- Cover for one side of a patient lift's boom, near its pivot. It hides and closes the ends of two cross pins, and the seam between a casting and the painted tube.
- Datum: the first pin's centre, at mid-height of the flat side. The second pin is 53 mm further along the boom. Both are 8 mm in diameter and end flush. The seam crosses 22 mm before the first pin.
- The flat is about 43 mm high, with rounded shoulders above and below. Before the seam, on the casting, it curves down toward the pivot, on a radius of 74 mm at mid-height.
- No working load, only knocks and daily wiping with cleaner. Hands and clothing brush past it. When the lift is folded, its closed legs stand on either side of the boom here, about 22 mm clear of the cover at its end toward the pivot. The cover is to keep them off the boom's paint if they are knocked inward.
- Each lift has one on either side: 4,800 a year.

Nothing loads this cover, so it may be thin, light and cheap. It is moulded in ABS in the boom's colour and needs no paint. At 4,800 a year a simple two-part mould pays, as the shape has no undercut.

It is 118 mm long. That reaches 43 mm before the first pin, well past the seam, and 22 mm beyond the second. Its height of 40 mm keeps it on the flat, so the whole back can be glued and no edge stands off the rounded shoulders. Glue also avoids screws through the tube beside the pins.

The thickness is 3 mm. The ends are rounded with 18 mm corners, and the outer edge has a 2 mm radius, so cloth doesn't catch and a wiping hand meets no sharp step. The edge slopes by 3° to leave the mould.

The cover doesn't keep a knocked leg off the paint. The closed legs draw together toward their tips, and past the cover's end a leg is only about 18 mm from the bare casting, against 22 mm at the cover. So it meets the casting first. Each leg tip needs a self-adhesive rubber bumper, 16 mm across and 8 mm high, on the flat of its inner side, about 37 mm behind the castor's stem. The bumper is then about 14 mm from the casting, and touches before the leg does.

CAD program (CadQuery, mm):

```python
"""Boom pad. Covers the cross pins and the seam. It is also meant to keep the closed legs off the boom's paint, but a leg that is knocked inward meets the bare casting first.
The origin is the middle of its glued back; x runs along the boom, away from the pivot, and z outward. The pins lie at x = -16 and x = 37."""

import cadquery as cq

BOOM_PAD = (121, 118, 40, 3)  # middle (along the boom from its pivot, not used here), length, height, thickness

_, long, high, thick = BOOM_PAD
outline = cq.Sketch().rect(long, high).vertices().fillet(high / 2 - 2).reset()
pad = (
    cq.Workplane("XY")
    .placeSketch(outline)
    .extrude(thick, taper=3)
    .faces(">Z")
    .edges()
    .fillet(2)
)

result = pad
```
